On the lifting head of a crane-hung glass lifter, two upright 10 mm plates stand on a flat foot and hold the hook pin 300 mm above it. An operator who pulls the load sideways puts 300 N on that pin, across the plates, and each plate needs a stiffener on its outer side. From the plate's outer face the foot extends 54 mm. Screws with 24 mm washers sit 34 mm out, and the washers leave a strip 92 mm wide between them. The head is used indoors; 60 stiffeners are made a year.

A sideways pull of 300 N at 300 mm bends the head with 90 N m at the foot, and flat plates are weakest in that direction. A triangular web on each outer side turns the bending into push and pull along the welds.

It is laser-cut from 10 mm S355, the same thickness as the plate that it meets. It runs 50 mm along the foot, which leaves 4 mm at the foot's edge for the weld to turn round. It is 70 mm high, taller than wide, since nothing limits it upward.

Both tips end in a blunt 8 mm land. A sharp tip would burn away under the arc just where the weld has to wrap round. At 10 mm thick, the web stands between the washers with ample room for a socket.

The model, in CadQuery:

```python
"""Head gusset."""

import cadquery as cq

PLATE = 10
GUSSET_W = 50
GUSSET_H = 70

result = (
    cq.Workplane("XY")
    .polyline([(0, 0), (GUSSET_W, 0), (GUSSET_W, 8), (8, GUSSET_H), (0, GUSSET_H)])
    .close()
    .extrude(PLATE)
)
```
